The battery switch of an uncrewed boat sits on the foredeck, where someone alongside can turn it off. The deck is only 6 mm plywood, so the switch needs something firmer beneath it.

Measured from the switch's axis, at the deck's underside:

- The switch body is 52 mm in diameter and passes through a 56 mm hole in the deck, with its cable studs below.
- Two M5 screws hold it from above, 48 mm to port and to starboard.
- The switch must lift out upwards with its cables, and go back, with nobody reaching under the deck.
- A hand may tug at it with 200 N.
- The space below is damp and salty.
- Two are needed a year.

Nobody can hold a nut under this deck, so the screws need threads that stay in place. I use screw-in inserts 12 mm long, which the 6 mm deck cannot hold. That sets the pad at 12 mm.

Marine plywood bonds well to the plywood deck and is routed, then varnished. The middle hole is 56 mm, the same as the deck's, so body and cables lift straight out. The two insert holes are 7.5 mm, for a coarse outside thread of 10 mm.

The outline is 130 x 80 mm with 25 mm corners. It leaves 13 mm of wood outside each insert hole and 16 mm between it and the middle hole. A 200 N tug gives 100 N an insert, over π x 10 x 12 = 377 mm² of thread surface: under 0.3 MPa.

CAD program (CadQuery, mm):

```python
"""Isolator pad. The origin is on the switch's axis at the pad's underside; the top, z = 12, is bonded to the deck's underside."""

import cadquery as cq

ISOLATOR_BOLTS = [(-48, 0), (48, 0)]
ISOLATOR_HOLE, ISOLATOR_PAD = 56, (130, 80, 12)  # it is screwed to inserts from above, and lifts out with its leads

w, l, t = ISOLATOR_PAD
result = (
    cq.Workplane("XY")
    .box(w, l, t, centered=(True, True, False))
    .edges("|Z")
    .fillet(25)
    .cut(cq.Workplane("XY").circle(ISOLATOR_HOLE / 2).extrude(t))
    .cut(cq.Workplane("XY").pushPoints(ISOLATOR_BOLTS).circle(7.5 / 2).extrude(t))
)
```
